- Landing foot under one of the four rotor pods of a toy quadcopter.
- Datum: the pod's vertical axis and its flat underside; x points outward, away from the body.
- The floor lies 18 mm below the datum.
- The pod's underside is flat to about 7 mm from the axis, then curves up to a radius of about 10.8 mm at 2 mm above the datum.
- A round plug points down from the pod at x = 6.6 mm. It is 3.0 ±0.035 mm in diameter and 4.2 mm long.
- On the axis is a round hole of 1.6 mm.
- The foot goes on from below, must not turn, and has to stay on with no further piece.
- The aircraft weighs up to 85 g and may come down on one foot, on wood or carpet.
- Mass matters, and so does some give on landing.
- Needed: 400,000 a year.

An open C does this job with little plastic: a top plate under the pod, one leg down the outside and a toe that curls back under. The leg is about 1 mm thick and bends with a radius of 6 mm at the bottom, so it gives on landing. PP survives that bending many times, and is light.

The plug holds the foot. Its socket has a bore of 2.91 mm, held to ±0.035 mm, so the fit is always 0.02 to 0.16 mm tight. The block round the socket runs out into the leg, which carries the load straight to the plug. A 1.5 mm peg in the pod's centre hole stops the foot from turning, and the top is dished to take the pod's curved edge.

The foot narrows from 12.8 mm at the top to about 10.8 mm at the floor. It is injection moulded; the room above the toe needs one slide, drawn out on the open inboard side.

CAD program (build123d, mm):

```python
"""Foot. z = 0 is the seam between the pod's two shells, 7 mm above the pod's flat underside."""

import math
from build123d import *

SEAM = 25  # above the floor
WALL = 0.75  # round the plug in its socket, and the height of the peg
DRAFT = 0.7
PLAY = 0.1
POD_R = 12
UP, DOWN = 1, -1
POD_H = {UP: 5.8, DOWN: 7}
FOOT_AXIS, FOOT_T, FOOT_BEND = -3.5, 1, 6
FOOT_OUT, FOOT_LEAN, FOOT_TOP = 11.6, 3, -5
FOOT_HALF, TOE_HALF, TOE_X = 6.4, 5.4, -1.6
FOOT_PLUG_X, FOOT_PLUG_D, FOOT_PLUG_L, FOOT_PEG_X = 6.6, 3, 4.2, 0  # a foot is pressed onto a plug of the pod and clocked by its own peg
FOOT_GRIP = 0.09
CLEAR_D = 1.6


def tan(degrees):
    return math.tan(math.radians(degrees))


def rounded_path(*corners):
    """Straight runs through (point, radius), with an arc at each inner corner."""
    edges, last = [], corners[0][0]
    for (a, _), (b, radius), (c, _) in zip(corners, corners[1:], corners[2:]):
        come, go = (b - a).normalized(), (c - b).normalized()
        cut = radius * tan(come.get_angle(go) / 2)
        if (b - come * cut - last).length > 1e-4:
            edges.append(Edge.make_line(last, b - come * cut))
        last = b + go * cut
        if radius:
            edges.append(Edge.make_tangent_arc(b - come * cut, come, last))
    if (corners[-1][0] - last).length > 1e-4:
        edges.append(Edge.make_line(last, corners[-1][0]))
    return Wire(edges)


def rounded_face(*corners):
    """A closed outline through (point, radius), facing up."""
    corners = [(Vector(p), radius) for p, radius in corners]
    start = ((corners[0][0] + corners[-1][0]) / 2, 0)
    face = Face(rounded_path(start, *corners, start))
    return face if face.normal_at().Z > 0 else Face(rounded_path(start, *corners[::-1], start))


def drafted(face, base, tip, draft=DRAFT):
    """A prism that has the face's outline at height base and narrows toward height tip."""
    prism = Solid.extrude_taper(face, Vector(0, 0, abs(tip - base)), draft)
    return Pos(0, 0, base) * (prism if tip > base else prism.mirror(Plane.XY))


def turned(*corners, arc=360):
    """A solid of revolution about z through (radius, height) or (radius, height, corner radius)."""
    face = rounded_face(*[(c[:2], c[2] if len(c) > 2 else 0) for c in corners])
    return Solid.revolve(Plane.XZ * face, arc, Axis.Z)


def pin(d, root, tip, x=0, y=0):
    """A locating pin with a lead-in."""
    way = math.copysign(0.3, tip - root)
    return Pos(x, y) * turned((0, root), (d / 2, root), (d / 2, tip - way), (d / 2 - 0.2, tip), (0, tip))


FOOT_PLUG_END = -POD_H[DOWN] - FOOT_PLUG_L


def foot_bowl(wall=0):
    """The foot's outer face, or with a wall its inner face: a leg that leans in and curls under."""
    top, sole = FOOT_OUT - FOOT_AXIS - wall, -SEAM + wall
    heel = top - (FOOT_TOP - sole) * tan(FOOT_LEAN)
    rise = heel * tan(2) if wall else 0
    return Pos(FOOT_AXIS, 0) * Rot(0, 0, -90) * turned((0, FOOT_TOP), (top, FOOT_TOP), (heel, sole + rise, FOOT_BEND - wall), (0, sole - rise / 4), arc=180)


def foot_outside():
    plan = rounded_face(((TOE_X - FOOT_HALF + TOE_HALF, FOOT_HALF), FOOT_HALF - 0.5), ((TOE_X - FOOT_HALF + TOE_HALF, -FOOT_HALF), FOOT_HALF - 0.5), ((POD_R + 8, -FOOT_HALF), 0), ((POD_R + 8, FOOT_HALF), 0))
    lean = math.degrees(math.atan((FOOT_HALF - TOE_HALF) / (SEAM + FOOT_TOP)))
    with BuildPart() as part:
        add(drafted(plan, FOOT_TOP, -SEAM - 1, lean))
        add(foot_bowl(), mode=Mode.INTERSECT)
    return part.part


def foot_gap():
    """The opening between the foot's top plate and its toe, round its socket."""
    under, back, front = -POD_H[DOWN] - 1, FOOT_AXIS - 1, POD_R + 1
    slope = (front - back) * tan(DRAFT)
    with BuildPart() as part:
        with BuildSketch(Plane.XZ):
            Polygon((back, under + slope), (back, -SEAM), (front, -SEAM), (front, under), align=None)
        extrude(amount=FOOT_HALF + 1, both=True)
        add(foot_bowl(FOOT_T), mode=Mode.INTERSECT)
        low, wide = FOOT_PLUG_END + 0.3, FOOT_PLUG_D + 2 * WALL
        nose = FOOT_PLUG_X - wide / 2
        sections = [Wire.make_rect(wide + 2 * more, 2 * (under - low + more), Plane((x, 0, under), x_dir=(0, 1, 0), z_dir=(1, 0, 0))) for x, more in ((nose, 0), (front, 0.15))]
        add(Solid.make_loft(sections, ruled=True), mode=Mode.SUBTRACT)
    return part.part


def foot_seat():
    """The top of the foot, where the pod sits, with a peg and the socket for the pod's plug."""
    floor, bore = -POD_H[DOWN], (FOOT_PLUG_D - FOOT_GRIP) / 2
    with BuildPart() as part:
        add(turned((0, floor), (POD_R - 2.4, floor), (POD_R - 1.2, FOOT_TOP), (0, FOOT_TOP)))
        add(pin(CLEAR_D - PLAY, floor, floor + WALL, FOOT_PEG_X), mode=Mode.SUBTRACT)
        with Locations((FOOT_PLUG_X, 0)):
            add(turned((0, floor), (bore + 0.3, floor), (bore, floor - 0.4), (bore, FOOT_PLUG_END), (0, FOOT_PLUG_END)))
    return part.part


with BuildPart() as part:
    add(foot_outside())
    add([foot_gap(), foot_seat()], mode=Mode.SUBTRACT)

result = part.part
```
